- What it does: carries a drone's antenna mast upright on the deck plate. The mast must unscrew.
- Plate: 1.9 mm thick, with a 6.6 mm hole on the mast's axis. An M6 × 8 screw comes up through it.
- Mast: 7.9 mm rod with a flat shoulder and a 9 mm long M6 stud below it.
- Load: 35 g of antenna parts, 85 mm above the mast's shoulder. At 3 g on landing this is about 1 N sideways.
- Room: 23 mm from the plate up to the canopy's grommet; the plate's edge lies 20 mm from the axis.
- A compass sits on the mast, so nothing magnetic.
- Damp, some pesticide mist. 120 a year.

About 1 N sideways decides nothing here; the two threads and the seats do. A round foot with two spanner flats and one M6 thread right through takes the plate screw from below and the mast from above.

The height follows from what meets inside. The screw reaches 8 - 1.9 = 6.1 mm in, and the stud 9 mm. At 17 mm high, 1.9 mm stays free between them, so each can pull its own joint tight. It also stays under the canopy's grommet.

A 16 mm diameter gives a 4.4 mm wide land round the plate's 6.6 mm hole, and a flat top wider than the mast's shoulder. The upper edge has a 1.5 mm chamfer.

A plain round foot couldn't be held while the mast is unscrewed. The same turn that loosens the mast also loosens the foot from the plate screw, and either may give first. So the foot has two spanner flats, 12 mm across and reaching 10 mm down from the top. The chamfer leaves the top 13 mm wide, so flats 13 mm across would only graze its rim; at 12 mm they cut clear through it, and 3 mm of wall stays beside the thread. The lowest 7 mm are round, and the land on the plate stays whole.

It is turned from 6061-T6 bar and tapped through, so thread and end faces come out square to each other; the flats are milled afterwards. Aluminium leaves the compass alone, and anodising protects it.

The part in FreeCAD (millimetres):

```python
"""Mast foot."""

import FreeCAD as App
import Part
from FreeCAD import Vector

FOOT_H = 17
FLATS_W, FLATS_L = 12, 10  # spanner flats: width across them, and their reach down from the top
MAST_FOOT = ([(16, 0, 0.3), (16, FOOT_H, 1.5)], [(6, 0), (6, FOOT_H)])


def half_section(profile):
    """The closed half section (radius, z, edge break) of a turned outline."""
    outside, inside = profile
    return [(p[0] / 2, p[1], p[2] if len(p) > 2 else 0) for p in outside + inside[::-1]]


def turned(profile):
    corners = half_section(profile)
    points = []
    for i, (r, z, size) in enumerate(corners):
        corner = Vector(r, 0, z)
        if size:
            for near in (corners[i - 1], corners[(i + 1) % len(corners)]):
                along = Vector(near[0], 0, near[1]) - corner
                along.normalize()
                points.append(corner + along * size)
        else:
            points.append(corner)
    return Part.Face(Part.makePolygon(points + points[:1]))


foot = turned(MAST_FOOT).revolve(Vector(0, 0, 0), Vector(0, 0, 1), 360)
for y in (FLATS_W / 2, -FLATS_W / 2 - 20):  # flats to hold the foot while the mast is unscrewed
    foot = foot.cut(Part.makeBox(20, 20, 2 * FLATS_L, Vector(-10, y, FOOT_H - FLATS_L)))

result = foot
Part.show(result)
```
